- Fixes a glass code disc to the rear end of a motor shaft, true and at the right height.
- Datum: the shaft's shoulder, 8 mm across, z rearward.
- Shaft beyond the shoulder: 5.98, ends at z 6.15, with a flat 2.49 from the axis between z 1.65 and the end.
- Disc: 25.4 outside, 8.0 bore, 0.5 thick. It has to run in the middle of a 1.8 slot centred on z 0.75.
- The slot's read head comes in to radius 7.3, and a cover lies at z 7.15.
- Must come off again for service; 1800 rpm, up to 90 °C.
- 20,000 a year.

The disc's height should follow from a stop, with nothing to adjust. A nose 1.0 long goes through the disc and lands on the shoulder. The disc is bonded against the flange behind the nose, so it lies from z 0.5 to 1.0, in the middle of the slot.

Brass C360 turns fast and clean. Nose, flange face and reamed bore come from one chucking, so the disc runs true. The nose is 7.96 for the 8.0 hole, and the bore is 6.00 on the 5.98 stub.

The flange is 13 across: it gives the glue a ring from 8 to 13 and passes the read head with 0.8 to spare. The body is 5 long, with a cross hole for an M3 set screw at half its length, over the shaft's flat. The wall leaves 3.5 mm of thread, and a 4 mm screw standing on the flat ends flush with the outside.

The part in CadQuery (millimetres):

```python
"""Disc hub. z = 0 is the flange face that carries the disc, 1.0 rearward of the shaft's shoulder."""

import cadquery as cq

DISC_BORE = 8
DISC_HUB_D = 13
DISC_HUB_L = 5
DISC_HUB_BORE = 6
DISC_HUB_NOSE = 1


def lathe_profile(points):
    """A face to revolve about z, from (radius, z) points."""
    return cq.Workplane("XZ").polyline(points).close()


body, nose, bore = DISC_HUB_D / 2, DISC_BORE / 2 - 0.02, DISC_HUB_BORE / 2
hub = lathe_profile([(bore + 0.3, -DISC_HUB_NOSE), (nose - 0.2, -DISC_HUB_NOSE), (nose, 0.2 - DISC_HUB_NOSE), (nose, 0), (body, 0),
                     (body, DISC_HUB_L - 0.3), (body - 0.3, DISC_HUB_L), (bore, DISC_HUB_L), (bore, 0.3 - DISC_HUB_NOSE)]
                    ).revolve(360, (0, 0, 0), (0, 1, 0))
screw_hole = cq.Workplane("YZ", origin=(0, 0, DISC_HUB_L / 2)).circle(1.5).extrude(DISC_HUB_D)

result = hub.cut(screw_hole)
```
